- This part stiffens the leading edge of a sliding door on a wet grinding machine.
- The door is 3 mm steel sheet, 1,207 mm high. Its leading edge is folded back 44 mm, with an outside bend radius of 6 mm.
- Measure from the lower corner of the door's outer face at that edge: x across the door, z up.
- A rubber wiper on the fold, from z = 19 to 1,193, seals against the hood behind the door. It is pressed on by only 0.5 mm, so the edge must stay straight.
- The outer face is free from x = 0 to 290; the handle's blocks come next.
- The door slides 540 mm along x, moved by hand.
- Coolant drips and wet hands reach the part.
- Needed: 25 a year.

A bow of more than 0.5 mm in the door's edge would open the wiper's seal, so the edge gets a second layer of steel.

It is a flat strip of 3 mm mild steel, 56 x 1,179 mm, cut by laser, welded to the outer face and painted with the door. It needs no bend, because the door's own fold already gives depth. Set on the side away from that fold, the strip raises the second moment of area of the outer 63 mm of the door, fold included, from about 53,000 to 68,000 mm⁴. It also doubles the face to 6 mm where hands and loads knock against it.

Welds along the whole of both sides would themselves bow the edge by about 3 mm. So the strip gets 2 mm fillets only 20 mm long, one every 150 mm on each side, which brings the bow down to about 0.4 mm. The edge is then checked with a straightedge, and pressed straight if it is out by more than 0.5 mm. The seams between the welds are sealed before painting, as coolant would creep in and rust them.

The strip starts at x = 7. The bend ends at x = 6, so the whole strip lies on flat sheet. It runs from z = 20 to 1,199 and so backs the wiper over all but the lowest millimetre. The corners are rounded by 2 mm, as hands pass them.

The part in build123d (millimetres):

```python
"""Door stile, in the machine's coordinates: the door's lower corner, from which the brief measures, is at x = 785, y = -690, z = 917."""

import math
from build123d import *

SHEET = 3
DOOR_Y = -690
UP = (0, 0, 1)
RIGHT = (1, 0, 0)
BACK = (0, 1, 0)
AXES = {"X": RIGHT, "Y": BACK, "Z": UP}


def across(axis, level):
    """The sketch plane square to an axis. Its coordinates are (y, z), (x, z) or (x, y)."""
    return {"X": Plane.YZ.offset(level), "Y": Plane.XZ.offset(-level), "Z": Plane.XY.offset(level)}[axis]


def blended(points, radii, closed):
    """Lines through the points, with an arc at each corner that has a radius."""
    corners = []
    for k, (p, r) in enumerate(zip(points, radii)):
        if not r:
            corners.append((p, None, p))
            continue
        a, b = (points[k - 1] - p).normalized(), (points[(k + 1) % len(points)] - p).normalized()
        half = math.radians(a.get_angle(b)) / 2
        corners.append((p + a * (r / math.tan(half)), p + (a + b).normalized() * (r / math.sin(half) - r), p + b * (r / math.tan(half))))
    edges = []
    for k, (start, middle, end) in enumerate(corners):
        if middle is not None:
            edges.append(Edge.make_three_point_arc(start, middle, end))
        following = corners[(k + 1) % len(corners)][0]
        if (closed or k < len(corners) - 1) and (following - end).length > 1e-6:
            edges.append(Edge.make_line(end, following))
    return Wire(edges)


def outline(points):
    """A face from corners (u, v) or (u, v, radius)."""
    if sum(a[0] * b[1] - a[1] * b[0] for a, b in zip(points, points[1:] + points[:1])) < 0:
        points = points[::-1]
    return Face(blended([Vector(*p[:2]) for p in points], [p[2] if len(p) > 2 else 0 for p in points], True))


def rect(us, vs, r=0):
    return [(us[0], vs[0], r), (us[1], vs[0], r), (us[1], vs[1], r), (us[0], vs[1], r)]


def prism(axis, span, section, mode=Mode.ADD):
    """Extrudes corners, or a sketch, over a span of an axis."""
    section = outline(section) if isinstance(section, list) else section
    extrude(across(axis, min(span)) * section, abs(span[1] - span[0]), dir=AXES[axis], mode=mode)


xs = (792, 848)
zs = (937, 2116)
t = SHEET
r = 2

with BuildPart() as plate:
    prism("Y", (DOOR_Y - t, DOOR_Y), rect(xs, zs, r))

result = plate.part
```
